A spinning handle on a kitchen cutter has an open outer end, where the steel rod and its retaining ring can be seen. Close it. Depths are from the handle's end face.

- The end face is 13 mm across. The hole in it is 11.2 mm across, with a short lead-in.
- A groove round the hole is 0.25 mm deep at 2 mm depth. Its outer flank slopes at 40° to the axis, and its inner flank is longer and shallower.
- The rod's end lies 8 mm deep, and the cap must not touch it.
- The palm may rest on the cap, so no sharp edges.
- It is pushed in once, at assembly, and must stay in through use and hot washing.
- Needed: 100,000 a year.

The groove already offers a snap, so the cap needs no glue or screw. It is injection moulded in PP, which bends enough to pass the hole.

A disc 13 mm across and 1.5 mm thick matches the handle's end, with its outer edge rounded to 1 mm for the palm. The spigot behind it is 4 mm long, which leaves 4 mm to the rod.

A bead stands 0.25 mm out from the spigot, 2 mm below the disc. Its front is a slope 1 mm long that eases it in, and its back is the steeper 40° flank that holds. Two jaws in the mould form the neck behind the bead.

The spigot is hollow, with a wall of 0.8 mm at the tip and 1.2 mm at the root. It can squeeze inward as the bead passes, where a solid plug would have to be forced.

The model, in OpenSCAD:

```openscad
// Grip cap.

$fn = 96;

STRIP_OFF = 40;  // slope of the bead's holding flank, from the axis
CAP = 13;
CAP_H = 1.5;
RECESS = 11.2;
SPIGOT_L = 4;  // the cap's spigot and its snap bead
BEAD = 0.25;
BEAD_DOWN = 2;

CAP_FILLET = 1;
ROOT_FILLET = 0.5;

r = RECESS / 2;
draft = atan(0.1 / SPIGOT_L);  // slope of the spigot's bore, from the axis

// The bead of the cap and its groove in the grip: the holding flank, the crest and the lead-in.
function snap_bead(z) = [
    [r, z + BEAD / tan(STRIP_OFF)],
    [r + BEAD, z],
    [r, z - 4 * BEAD]
];

// Points of an arc about c, from angle a to angle b.
function arc(c, radius, a, b, n = $fn / 4) = [
    for (i = [0 : n])
        let (t = a + (b - a) * i / n)
            c + radius * [cos(t), sin(t)]
];

module cap() {
    rotate_extrude()
        polygon([
            [0, 0],
            [0, CAP_H],
            each arc([CAP / 2 - CAP_FILLET, CAP_H - CAP_FILLET], CAP_FILLET, 90, 0),
            [CAP / 2, 0],
            [r, 0],
            each snap_bead(-BEAD_DOWN),
            [r - 0.3, -SPIGOT_L],
            [r - 1.1, -SPIGOT_L],
            // the root of the spigot's bore
            each arc(
                [r - 1.2 + ROOT_FILLET * (tan(draft) - 1 / cos(draft)), -ROOT_FILLET],
                ROOT_FILLET, draft, 90
            )
        ]);
}

cap();
```
